A small robot arm turns on one 6004 ball bearing. This part clamps the bearing's inner ring from above and holds the turning servo's horn still. Heights are from the top of the inner ring, on the turning axis.

- Inner ring: bore 20 mm, 27 mm across its face. Nothing may touch the outer ring.
- Below: a fixed journal ends at -9. Two 3 mm dowels rise from it to -2, at radius 6.6.
- An M5 screw comes up the axis to +8.5 and must pull this part down on the ring.
- Horn: a plastic cross, 28 mm over its arms, 6 wide and 2 thick, underside at +10.8. One pair of arms lies in line with the dowels. Four 2.2 x 6.5 tapping screws hold it at radius 9.
- Torque: 1.27 N m at stall, both ways.
- Room: a turning bore of 37.5 mm above the ring, and a deck at +14, with a recess 24 mm across up to +16 for the heads of the horn's screws.
- 1,000 a year, used indoors.

The part has to join a horn, a bearing and a foot on one axis, so I cut it in one piece from 20 mm PVC sheet on the router, turned over once.

The spigot is 20.04 mm, a press fit in the ring. It is 7.2 mm long and stops 1.8 mm short of the journal, so the screw clamps the ring and not the two plastic parts. A 26 mm collar bears on the inner ring only. Above it the body is 35 mm across, which leaves 1.25 mm all round.

The horn lies flush in a cross pocket, 0.02 mm tight on each flank, so its arms drive the walls. The M5 thread is a headed brass insert set from above: the screw pulls its head down onto the plastic.

The dowel holes leave 1.9 mm of wall to the outside of the spigot. At stall each dowel carries 1.27 / 0.0132 = 96 N, about 6 MPa on the hole.

The part in CadQuery (millimetres):

```python
"""Waist hub.

z = 0 is the foot of the spigot, 7.2 mm below the top of the inner ring.
DECK_TOP, BEARING_TOP and the names in _Z are heights from the arm's underside, where the top of that ring is at 35.
"""

import cadquery as cq

MEDIUM = 6
THICK = 12
HEAVY = 20
LEAD_IN = 0.3
HORN_PILOT = 1.75
HORN_PILOT_DEPTH = 8
DOWEL_FIT = 3.02
DOWEL_SPARE = 0.5
NECK_DOWEL = 12
WAIST_BEARING = (20, 42, 12)  # 6004
HUB_INSERT = (5, 6.4, 9.5, 7.9, 1.1)
INSERT_PLAY = 0.2
SERVO_SPLINE = 13.8
HORN_SPAN, HORN_ARM, HORN_T, HORN_SCREW_R = 28, 6, 2, 9  # cross horn, whose arms drive the flanks of a pocket
HORN_FACE, HORN_GRIP = SERVO_SPLINE + 1, 0.02  # the pocket is this much tight on each flank
NECK_D = 35
JOURNAL_DOWEL_R = 6.6
JOURNAL_DOWEL_DEPTH = 5
COLLAR_D, COLLAR_T = 26, 1  # bear on the inner ring only
SPIGOT_D = WAIST_BEARING[0] + 0.04
DRUM_SHOULDER = 2
DECK_TOP = 61
SPLINE_FLOAT = 0.4
DECK_Z = DECK_TOP - THICK
BEARING_RING_Z = DECK_Z - 2 * THICK
BEARING_TOP = BEARING_RING_Z + THICK - DRUM_SHOULDER
WAIST_HORN_Z = DECK_TOP - HORN_FACE - SPLINE_FLOAT
WAIST_HUB_Z = WAIST_HORN_Z + HORN_T - HEAVY
SPIGOT_L = BEARING_TOP - WAIST_HUB_Z
JOURNAL_DOWEL_Z = MEDIUM + HEAVY - JOURNAL_DOWEL_DEPTH
HUB_SOCKET = JOURNAL_DOWEL_Z + NECK_DOWEL - WAIST_HUB_Z + DOWEL_SPARE


def horn_cross(z, depth, grip=0):
    """The cross horn's outline as a solid, from height z up."""
    length, width = HORN_SPAN - 2 * grip, HORN_ARM - 2 * grip
    plane = cq.Workplane("XY", origin=(0, 0, z))
    inside_corners = cq.selectors.BoxSelector((-HORN_ARM, -HORN_ARM, z), (HORN_ARM, HORN_ARM, z + depth))
    return (
        plane.slot2D(length, width).extrude(depth)
        .union(plane.slot2D(length, width, 90).extrude(depth))
        .edges("|Z").edges(inside_corners).fillet(HORN_ARM / 2 + grip)
    )


def make_waist_hub():  # clamps the inner ring and carries the fixed horn
    part = (
        cq.Workplane("XY")
        .circle(SPIGOT_D / 2).extrude(SPIGOT_L)
        .faces("<Z").edges().chamfer(LEAD_IN)
        .faces(">Z").workplane().circle(COLLAR_D / 2).extrude(COLLAR_T)
        .faces(">Z").workplane().circle(NECK_D / 2).extrude(HEAVY - SPIGOT_L - COLLAR_T)
    )

    # horn pocket, with a lead-in around its rim
    part = part.cut(horn_cross(HEAVY - HORN_T, HORN_T, HORN_GRIP))
    part = part.faces(">Z").edges().filter(lambda e: e.Length() < NECK_D).chamfer(LEAD_IN)

    # headed insert, set flush with the pocket's floor
    _, hole, _, head, height = HUB_INSERT
    part = (
        part.copyWorkplane(cq.Workplane("XY", origin=(0, 0, HEAVY - HORN_T)))
        .pushPoints([(0, 0)])
        .cboreHole(hole, head + INSERT_PLAY, height)
    )

    # horn screws
    part = (
        part.copyWorkplane(cq.Workplane("XY", origin=(0, 0, HEAVY)))
        .polarArray(HORN_SCREW_R, 0, 360, 4)
        .hole(HORN_PILOT, HORN_PILOT_DEPTH)
    )

    # journal dowels, with a lead-in, from below
    return (
        part.copyWorkplane(cq.Workplane("YX"))
        .pushPoints([(JOURNAL_DOWEL_R, 0), (-JOURNAL_DOWEL_R, 0)])
        .cskHole(DOWEL_FIT, DOWEL_FIT + 2 * LEAD_IN, 90, HUB_SOCKET)
    )


result = make_waist_hub()
```
